Each rear wheel of a mower needs a bearing housing on the side of its plastic chassis. We need 100,000 a year. Datum: the wheel's axis, with z = 0 on the chassis pad and z outward, in mm.

The pad has holes for 4.2 mm thread-forming screws at (±27, ±27), and an O-ring of 52 bore and 2 cord in its face. A gear motor, screwed to the housing beforehand, goes in through the pad from outside. Its face lies at z = 0 with four M4 threads on a 44 circle, and its 27.9 spigot reaches to z = 3.7.

The 12 mm axle runs in two bearings, 12 × 28 × 8, at z = 4 to 12 and 20 to 28. Outside them goes a lip seal, 12 × 24 × 6. A 30 mm washer turns with the wheel at z = 38.

A step can hit the wheel with 400 N at z = 37.5, and the motor reacts with 9 N·m. Mud and hose water outside, dry inside.

The knock loads the outer bearing with 400 × (37.5 − 8) / 16 = 740 N. A plastic seat would lose its press fit by creep, and such knocks would then tilt the axle, so the housing is aluminium, die-cast at this volume.

Both bearings share one 28 mm bore, open toward the motor. They go in from there against a shoulder at z = 28, and the motor's spigot closes the bore behind them with 0.3 mm of play. The seal's 24 mm seat follows, then a 16 mm way out. Flange and seats are turned in one set-up, so they run true to each other. The casting has 0.5 mm of stock on the flange and the shoulders; in the bearings' bore it has 0.25 mm a side at the mouth, which the draft raises to 0.8 mm at the shoulder.

The barrel is 36 mm across, which leaves 3.5 to 4 mm round the bearings, and ends at z = 37, 1 mm short of the washer. Four gussets brace it on a flange 68 mm square and 5 thick. The flange covers the O-ring and carries both sets of screws; the motor's pass inside the ring, so they need sealing washers.

At sharp roots of barrel and gussets, die and casting would crack, so the barrel's has a radius of 2 mm, and the gussets' run through it with 1 mm and round their blunt ends. The barrel's reaches 1.5 mm under the motor screws' 7 mm washers, so the seats of these are spot-faced, 7.4 mm across and 0.1 mm into the flange. The cutter clears the barrel by 22 − 3.7 − 18 = 0.3 mm.

The model, in FreeCAD:

```python
"""Drive housing. cast: as it leaves the die, with stock on the flange and in the bores."""

import math
import FreeCAD as App
import Part
from FreeCAD import Vector

PAD_PITCH = 54
DRIVE_PCD = 44
AXLE_BEARINGS = (4, 20)
HOUSING_L = 37
HOUSING_FLANGE = 5
UP = Vector(0, 0, 1)
FORWARD = Vector(0, 1, 0)


def peg(at, d, length, draft=0.0):
    """A round feature from at upward, d across at its start; it narrows by the draft."""
    if not draft:
        return Part.makeCylinder(d / 2, length, Vector(*at), UP)
    return Part.makeCone(d / 2, d / 2 - length * math.tan(math.radians(draft)), length, Vector(*at), UP)


def oblong(x0, x1, y0, y1, z, r):
    """A level rectangular wire with corner radius r."""
    centres = [Vector(x1 - r, y0 + r, z), Vector(x1 - r, y1 - r, z), Vector(x0 + r, y1 - r, z), Vector(x0 + r, y0 + r, z)]
    ways = [Vector(0, -1, 0), Vector(1, 0, 0), Vector(0, 1, 0), Vector(-1, 0, 0)]
    edges = []
    for k in range(4):
        centre, after = centres[k], centres[(k + 1) % 4]
        way, turned = ways[k], ways[(k + 1) % 4]
        middle = centre + (way + turned) * (r / math.sqrt(2))
        edges.append(Part.Arc(centre + way * r, middle, centre + turned * r).toShape())
        edges.append(Part.LineSegment(centre + turned * r, after + turned * r).toShape())
    return Part.Wire(edges)


def block(x0, x1, y0, y1, z0, z1, r, draft):
    """An upright box with corner radius r, which narrows from z0 toward z1."""
    inset = (z1 - z0) * math.tan(math.radians(draft))
    start = oblong(x0, x1, y0, y1, z0, r)
    end = oblong(x0 + inset, x1 - inset, y0 + inset, y1 - inset, z1, r - inset)
    return Part.makeLoft([start, end], True, True)


def ring_of(count, radius, start=0):
    return [(radius * math.cos(a), radius * math.sin(a)) for a in (math.radians(start + 360 * k / count) for k in range(count))]


def around(shape, count, start=0):
    return [shape.rotated(Vector(0, 0, 0), UP, start + 360 * k / count) for k in range(count)]


def holes(part, points, d, z0, z1):
    """Cuts upright holes in the part."""
    for x, y in points:
        part = part.cut(peg((x, y, z0), d, z1 - z0))
    return part


def touches(edge, shape):
    """Whether the middle of the edge lies on the skin of the shape."""
    middle = Part.Vertex(edge.valueAt((edge.FirstParameter + edge.LastParameter) / 2))
    return middle.distToShape(shape.Shells[0])[0] < 1e-3


PAD_SCREWS = [(u * PAD_PITCH / 2, v * PAD_PITCH / 2) for u in (-1, 1) for v in (-1, 1)]
LIGHT_PRESS = 0.01
HOUSING_BORES = [(28 - LIGHT_PRESS, AXLE_BEARINGS[1] + 8), (24, HOUSING_L - 2), (16, HOUSING_L)]  # 6001 bearings, 12 x 24 x 6 lip seal, way out
cast = False

stock = 0.5 * cast
housing = block(-34, 34, -34, 34, -stock, HOUSING_FLANGE, 7, 3)
housing = housing.fuse(peg((0, 0, HOUSING_FLANGE), 36, HOUSING_L - HOUSING_FLANGE, 1.2)).removeSplitter()
root = [e for e in housing.Edges if isinstance(e.Curve, Part.Circle) and abs(e.Curve.Radius - 18) < 1e-5]
housing = housing.makeFillet(2, root)  # the barrel's root, wide enough for the gussets' roots to run through

side = Part.Face(Part.makePolygon([
    Vector(16, -2, HOUSING_FLANGE - 1),
    Vector(33, -2, HOUSING_FLANGE - 1),
    Vector(16, -2, 21),
    Vector(16, -2, HOUSING_FLANGE - 1),
]))
gusset = side.extrude(FORWARD * 4).common(block(14, 29, -1.7, 1.7, HOUSING_FLANGE - 1, 16, 1, 2))
gussets = around(gusset, 4, 45)
ribbed = housing.multiFuse(gussets).removeSplitter()
roots = [e for e in ribbed.Edges if touches(e, housing) and any(touches(e, g) for g in gussets)]
housing = ribbed.makeFillet(1, roots)  # the gussets' roots

start = -stock
for d, end in HOUSING_BORES:
    housing = housing.cut(peg((0, 0, start), d - stock, end - start - stock * (end < HOUSING_L), 1.2 * cast))
    start = end - stock
if not cast:
    housing = housing.cut(peg((0, 0, 0), HOUSING_BORES[0][0] + 1, 0.6, 45))
    housing = holes(housing, PAD_SCREWS + ring_of(4, DRIVE_PCD / 2), 4.5, -1, HOUSING_FLANGE + 0.01)
    housing = holes(housing, ring_of(4, DRIVE_PCD / 2), 7.4, HOUSING_FLANGE - 0.1, HOUSING_FLANGE + 2)  # spot-faces for the motor screws' sealing washers

result = housing.removeSplitter()
Part.show(result)
```
